A pull rod closes the little finger of a prosthetic hand, with up to 110 N when a bag is carried. At the top it holds the finger's 2 mm pin, 12 mm long, on which a link with lugs 6 mm wide overall and, between these, a 1 mm steel link must turn; the pin's outer end leans 8 degrees down and 8 degrees toward the palm. From the middle of that pin, the lower connection lies 22 mm down, 15.9 mm toward the hand's middle and 8.3 mm toward its back, on a level 2.5 mm pin across the hand that is free for 6.6 mm, from 4.85 mm inward of this point to a 4 mm head 1.75 mm outward, and along which the rod has to slide as the finger closes; 150 hands a year.

The two pins are neither in line nor parallel, so the rod slants in two directions. That shape suits powder printing, and 150 a year would not pay for a mould. It is PA12, tumbled smooth because it slides, with both holes reamed.

The head is a fork 14 mm wide with a gap of 6.4 mm for the lugs and a slit of 1.4 mm for the steel link. Its hole is reamed to 1.97 mm, so the pin sits tight in the cheeks. They hold 2.8 mm of it each: 110 / (2 x 5.6) = 10 MPa.

The lower eye is 3.3 mm thick, half of the free pin, which leaves 3.3 mm for sliding. Its 2.7 mm hole lets it tilt a little. On the pin it bears 110 / (2.5 x 3.3) = 13 MPa.

Above the eye the pull runs behind the rod's middle, so the rod is deepened there to 6.8 mm. I expect about 27 MPa at most, an estimate to be tested.

The part in CadQuery (millimetres):

```python
"""Little fork.

The origin is the middle of the upper pin. x runs outward along that pin, y roughly to the back of the hand and z roughly up.
So the axes lean with the pin, not with the hand, and the middle of the lower eye lies at (-13.7, 6.4, -24).
"""

import math
import cadquery as cq

NYLON_TIGHT = 0.03
PIN = 2
ROCKER_PIN = 2.5
GAP = 0.2
SHAFT = (-12.4, 73.2)
ROCKER_ARM = 6.3
ROCKER_PIN_HEAD = (4, 0.8)
EYE_NEAR, EYE_FAR, EYE_R = 14.8, 18.1, 3.2  # under load an outer eye bears on its pin's head
LUGS = 6
KNUCKLE, FAN, TWIST = (32.4, -6.4, 87.3), 8, -8
FINGER_LEAN = 6
FORK_PIN = (-7.2, 8.6)
SLIT = 1.4
# z from the fork pin, left, right, middle of the depth, depth. Above their eyes the outer forks are deeper at the back, where the pull runs
FORK_ROWS = [
    (-24.3, -15.3, -12.2, 6.4, 5.4),
    (-22.4, -15.2, -8.2, 5.9, 6.6),
    (-19.8, -13.5, -4.8, 4.7, 6.8),
    (-16, -11.2, -1.5, 2.1, 6),
    (-10.7, -9, 2.6, -0.7, 5.4),
    (-4.7, -7.8, 6.1, -0.4, 6.3),
    (0, -7.3, 6.7, 0, 7),
]
FORK_LUG_R = 3.8
FORK_GAP_DEPTH = 3.6


def section(z, x0, x1, y0, y1, mid, front, back):
    """Four quarter curves; a fullness of 0.55 gives an ellipse, 1 nearly a square."""
    x = (x0 + x1) / 2

    def quarter(xe, ye, k):
        return [
            cq.Vector(xe, mid, z),
            cq.Vector(xe, mid + k * (ye - mid), z),
            cq.Vector(x + k * (xe - x), ye, z),
            cq.Vector(x, ye, z),
        ]

    quarters = (
        quarter(x1, y1, back),
        quarter(x0, y1, back)[::-1],
        quarter(x0, y0, front),
        quarter(x1, y0, front)[::-1],
    )
    return cq.Wire.assembleEdges([cq.Edge.makeBezier(q) for q in quarters])


def even(rows, count):
    """Rows at even steps, on curves that pass through the given ones and never overshoot them."""
    steps = [math.hypot(b[0] - a[0], max(abs(v - u) for u, v in zip(a[1:5], b[1:5]))) for a, b in zip(rows, rows[1:])]
    rates = [[(v - u) / h for u, v in zip(a, b)] for a, b, h in zip(rows, rows[1:], steps)]
    slopes = [rates[0], *([2 * p * q / (p + q) if p * q > 0 else 0 for p, q in zip(a, b)] for a, b in zip(rates, rates[1:])), rates[-1]]
    out = []
    for i in range(count):
        s, k = i * sum(steps) / (count - 1), 0
        while k < len(steps) - 1 and s > steps[k]:
            s, k = s - steps[k], k + 1
        t, h = s / steps[k], steps[k]
        out.append([
            (1 + 2 * t) * (1 - t) ** 2 * a + t * (1 - t) ** 2 * h * p + t * t * (3 - 2 * t) * b + t * t * (t - 1) * h * q
            for a, b, p, q in zip(rows[k], rows[k + 1], slopes[k], slopes[k + 1])
        ])
    return out


def skin(rows, count=24):
    return cq.Workplane(obj=cq.Solid.makeLoft([section(*row) for row in even(rows, count)]))


def turn(axis, angle):
    return cq.Location((0, 0, 0), axis, angle)


knuckle = cq.Location(KNUCKLE) * turn((0, 1, 0), FAN) * turn((0, 0, 1), TWIST) * turn((1, 0, 0), FINGER_LEAN)
fork_head = knuckle * cq.Location((0, *FORK_PIN)) * turn((1, 0, 0), -FINGER_LEAN)
hand = fork_head.inverse
at = (SHAFT[0] + ROCKER_ARM, SHAFT[1])


def eye_disc(x, d, length):
    """A disc round the eye's axis, from x in the hand's frame."""
    return cq.Workplane("YZ", origin=(x, *at)).circle(d / 2).extrude(length).val().moved(hand)


_, x0, x1, _, depth = FORK_ROWS[-1]
lugs = [
    (FORK_LUG_R * math.sin(a), x0 + 1.8 * (1 - math.cos(a)), x1 - 1.8 * (1 - math.cos(a)), 0, depth * math.cos(a))
    for a in map(math.radians, (25, 50, 68, 82))
]

lug_gap = (
    cq.Workplane("XY")
    .box(LUGS + 2 * GAP, 12, FORK_GAP_DEPTH + 6, centered=(True, True, False))
    .translate((0, 0, -FORK_GAP_DEPTH))
)

# The link's way: a belt round the fork pin and the knuckle
lean = math.radians(FINGER_LEAN)
upper = (0, 0, 2.7)
lower = (
    -FORK_PIN[0] * math.cos(lean) + FORK_PIN[1] * math.sin(lean),
    -FORK_PIN[0] * math.sin(lean) - FORK_PIN[1] * math.cos(lean),
    2.9,
)
way = math.atan2(lower[1], lower[0])
spread = math.acos((upper[2] - lower[2]) / math.hypot(lower[0], lower[1]))


def on(c, angle):
    return (c[0] + c[2] * math.cos(angle), c[1] + c[2] * math.sin(angle))


link_way = (
    cq.Workplane("YZ")
    .moveTo(*on(upper, way + spread))
    .threePointArc(on(upper, way + math.pi), on(upper, way - spread))
    .lineTo(*on(lower, way - spread))
    .threePointArc(on(lower, way), on(lower, way + spread))
    .close()
    .extrude(SLIT / 2, both=True)
)

pin_bore = cq.Workplane("YZ").circle((PIN - NYLON_TIGHT) / 2).extrude(10, both=True)

result = (
    skin([(z, left, right, y - t / 2, y + t / 2, y, 0.86, 0.86) for z, left, right, y, t in FORK_ROWS + lugs], 36)
    .cut(lug_gap)
    .cut(link_way)
    # The eye slides a little on its pin as the fanned finger closes
    .union(eye_disc(EYE_NEAR, 2 * EYE_R, EYE_FAR - EYE_NEAR))
    .cut(eye_disc(EYE_NEAR, 19, -4))
    .cut(eye_disc(EYE_FAR, ROCKER_PIN_HEAD[0] + 0.8, 6))  # room for the pin's head
    .cut(pin_bore)
    .cut(eye_disc(EYE_NEAR, ROCKER_PIN + GAP, EYE_FAR - EYE_NEAR))
)
```
